The rear wheels of a 370 kg site robot need a cross member under its chassis. Measured from the wheel axis and the machine's centreline, it joins two 5 mm side plates whose outer faces are 253 mm apart, and a flat floor lies on it 70 mm above the axis. At each end it meets an upright drive plate, 150 mm wide, with its inner face at 325 mm. A gear motor, 90 mm square and 270 mm long, reaches inward from each plate on the axis. Motor leads come down through the floor at 70 mm each side in grommets 36 mm across. M4 screw tips come through it 45 mm ahead of and behind the axis, 40 mm each side. A splash guard needs fixing points 5 mm above the axis, at 230 mm each side. Each wheel loads it with 1,660 N at 450 mm. Wet concrete splashes it. 120 a year.

The gear motors lie on the axis, so the member has to go over them. An inverted channel does that and also shields them from above. It is laser-cut and folded from 5 mm S235, 142 mm wide and 650 mm long. The 132 mm inside leaves 21 mm on each side of the reducer.

The wheels bend it with 1,660 N × 0.324 m = 537 N m. With 80 mm legs the stress is about 35 MPa at the lead holes, the weakest section, so a threefold knock still stays below half of the 235 MPa yield.

The web has two 44 mm holes that clear the grommets' rims, and four 8 mm holes for the screw tips, so the floor lies flat. The legs end 10 mm below the axis, just low enough to hold four M5 threads for the guard. Its square ends butt against the drive plates for welding.

CAD program (CadQuery, mm):

```python
"""Axle channel. z is measured from the ground: the wheel axis lies along y at z = 290, and y = 0 is the machine's centreline."""

import cadquery as cq

TYRE_R = 290
AXLE_Z = TYRE_R
DRIVE_Y = 335
DRIVE_T = 10
DRIVE_TOP = 70
CHANNEL_X, CHANNEL_T, CHANNEL_Z = 71, 5, 280
FLOOR_Z = AXLE_Z + DRIVE_TOP
GUARD_SCREWS = [(-230, 295), (230, 295)]
MOTOR_WAY_Y = 70
WAY_D = 30
CONTACTOR_BOX = (56, 90, 60)
FUSE_BOX = (40, 90, 30)
EAR = 10
SECOND_CONTACTOR_AT, CHARGE_FUSE_AT = (45, 0), (-45, 0)
BOTH = (-1, 1)


def ears_of(box, centre=(0, 0)):
    return [(centre[0], centre[1] + s * (box[1] - EAR) / 2) for s in BOTH]


def block(x, top, radius):
    """A block as long as the channel, from its lower edge up to the top, with rounded upper edges."""
    return (
        cq.Workplane("XY", origin=(0, 0, CHANNEL_Z))
        .box(2 * x, 2 * (DRIVE_Y - DRIVE_T), top - CHANNEL_Z, centered=(True, True, False))
        .edges("|Y and >Z")
        .fillet(radius)
    )


# the inner radius of the folds is one thickness
piece = block(CHANNEL_X, FLOOR_Z, 2 * CHANNEL_T).cut(block(CHANNEL_X - CHANNEL_T, FLOOR_Z - CHANNEL_T, CHANNEL_T))

piece = (
    piece.copyWorkplane(cq.Workplane("XY", origin=(0, 0, FLOOR_Z)))
    .pushPoints([(0, s * MOTOR_WAY_Y) for s in BOTH])
    .hole(WAY_D + 14)
    .copyWorkplane(cq.Workplane("XY", origin=(0, 0, FLOOR_Z)))
    .pushPoints(ears_of(CONTACTOR_BOX, SECOND_CONTACTOR_AT) + ears_of(FUSE_BOX, CHARGE_FUSE_AT))
    .hole(8)  # room for the screws' tips
    .copyWorkplane(cq.Workplane("YZ", origin=(CHANNEL_X, 0, 0)))
    .pushPoints(GUARD_SCREWS)
    .hole(5)
)

result = piece
```
